A screw pickup head hangs through a 16.5 mm hole in a 6 mm bracket plate, and this nut clamps it from above on an M16 x 1 right-hand thread that stands 6 mm above the plate. Tightened to 5 N m with a spanner, it must hold at least 1 kN against knocks on the head, and be eased often to change shims; a driver's chuck turns about 16 mm above the plate. It works indoors, and 2,000 are made a year.

At 5 N m an M16 thread gives about 5,000 / (0.2 × 16) = 1,560 N, well over the 1 kN asked.

Three millimetres of height is enough. Three turns carry that force at roughly 1,560 / (π × 16 × 3 × 0.5) = 21 MPa of shear, and the nut stays below the end of the thread and far from the chuck.

Hexagon bar of 22 mm across flats supplies the spanner faces, so the lathe only bores, threads, chamfers and parts. Free-cutting steel suits that work, and zinc plating protects it indoors. The corners are turned to 25 mm and chamfered at 30 degrees on both faces. The nut can therefore go on either way up, and no sharp corner digs into the plate when it is eased for a shim.

The model, in OpenSCAD:

```openscad
// Lock nut.

$fn = 96;

MOUNT_D = 16;
NUT_FLATS = 22;
NUT_HEIGHT = 3;
NUT_CORNER_D = 25;
NUT_FACE_D = 23.8;
NUT_CHAMFER_ANGLE = 30;

eps = 0.01;

drop = (NUT_CORNER_D - NUT_FACE_D) / 2 * tan(NUT_CHAMFER_ANGLE);

// A solid revolved about z from (diameter, height) corners.
module revolved(corners) {
    rotate_extrude()
        polygon([for (c = corners) [c[0] / 2, c[1]]]);
}

module nut() {
    intersection() {
        translate([0, 0, -eps])
            cylinder(r = NUT_FLATS / 2 / cos(30), h = NUT_HEIGHT + 2 * eps, $fn = 6);
        revolved([
            [MOUNT_D, 0],
            [NUT_FACE_D, 0],
            [NUT_CORNER_D, drop],
            [NUT_CORNER_D, NUT_HEIGHT - drop],
            [NUT_FACE_D, NUT_HEIGHT],
            [MOUNT_D, NUT_HEIGHT]
        ]);
    }
}

nut();
```
